Inside a robot's round head, a small lamp board makes two glowing eyes behind a dark visor. Design what carries the board on the neck.

Datum: the centre of the neck collar's flat top. The robot faces forward.

- Collar top: 77 mm across, with M4 threads 16 mm left and right of centre. A 10 mm cable hole at 18 mm left and 24 mm back must stay open.
- Lamp board: 130 x 60 mm, upright, facing forward, its middle 144 mm above the collar. It stands on four M3 spacers, 50 mm long, at ±60 mm across and ±25 mm up and down. The spacers' rear ends lie in a plane 22 mm ahead of the datum and are screwed from behind.
- Head shell: a ball of 122 mm inside radius, centred 131 mm above the collar.
- Board and spacers weigh under 200 g. They mustn't shake visibly as the robot drives.
- Yearly need: 300.

The load is tiny, so the shape only has to reach from the neck to the board's four corners. One piece of 2.28 mm aluminium sheet, laser-cut with a single bend, does that.

The foot is 46 mm wide and has two 4.5 mm holes, with 7 mm from each hole's centre to the side edge. It ends 10 mm behind the centre, 9 mm short of the cable hole. The stem rises from the front of the foot with its face 22 mm ahead of the datum, where the spacers start.

At the top the sheet widens to 134 x 64 mm, 2 mm more than the board all round, with four 3.4 mm holes for the spacers' screws. Its corners stay well inside the head. The stem keeps the foot's full 46 mm width, which stiffens it against sideways shake, and there is no weld or second part to line up.

CAD program (OpenSCAD, mm):

```openscad
// Face bracket. Its foot stands on the collar, z = 0.

$fn = 96;
eps = 0.01;

CORNERS = [[1, -1], [-1, -1], [1, 1], [-1, 1]];
CLEAR_M3 = 3.4;  // clearance holes, ISO 273
CLEAR_M4 = 4.5;
T_SHEET = 2.28;
BEND_R = 2.5;  // inside radius
COLLAR_Z = 1220;
NECK_COLLAR_L = 24;
FACE_Z = 1388;
FACE_BOARD = [130, 60];
FACE_HOLES = [for (c = CORNERS) [60 * c[0], 25 * c[1]]];
FACE_BRACKET_Y = -22;
FACE_STEM = 46;
FACE_FOOT_SCREWS = [[16, 0], [-16, 0]];
FOOT_END_Y = 10;

// From a flange's outer face to where its bend begins.
setback = BEND_R + T_SHEET;

COLLAR_TOP = COLLAR_Z + NECK_COLLAR_L;

function arc(centre, r, from, to, steps = $fn / 4) =
    [for (i = [0 : steps])
        let (a = from + (to - from) * i / steps)
        centre + r * [cos(a), sin(a)]];

// The foot and the flange bent up from it, as a section in y and z.
module stem_profile(height) {
    bend = [FACE_BRACKET_Y + setback, setback];
    polygon(concat(
        [[FOOT_END_Y, 0]],
        arc(bend, setback, 270, 180),
        [[FACE_BRACKET_Y, height], [FACE_BRACKET_Y + T_SHEET, height]],
        arc(bend, BEND_R, 180, 270),
        [[FOOT_END_Y, T_SHEET]]
    ));
}

// Round holes, to be taken from a flat profile or extruded as a cutter.
module holes(d, places) {
    for (p = places)
        translate(p) circle(d = d);
}

module rounded_rectangle(size, r) {
    offset(r = r)
        square([size[0] - 2 * r, size[1] - 2 * r], center = true);
}

module stem() {
    difference() {
        rotate([90, 0, 90])
            linear_extrude(FACE_STEM, center = true)
                stem_profile(FACE_Z - COLLAR_TOP);
        translate([0, 0, -eps])
            linear_extrude(T_SHEET + 2 * eps)
                holes(CLEAR_M4, FACE_FOOT_SCREWS);
    }
}

module face_plate() {
    translate([0, FACE_BRACKET_Y + T_SHEET, FACE_Z - COLLAR_TOP])
        rotate([90, 0, 0])
            linear_extrude(T_SHEET)
                difference() {
                    rounded_rectangle([FACE_BOARD[0] + 4, FACE_BOARD[1] + 4], 5);
                    holes(CLEAR_M3, FACE_HOLES);
                }
}

union() {
    stem();
    face_plate();
}
```
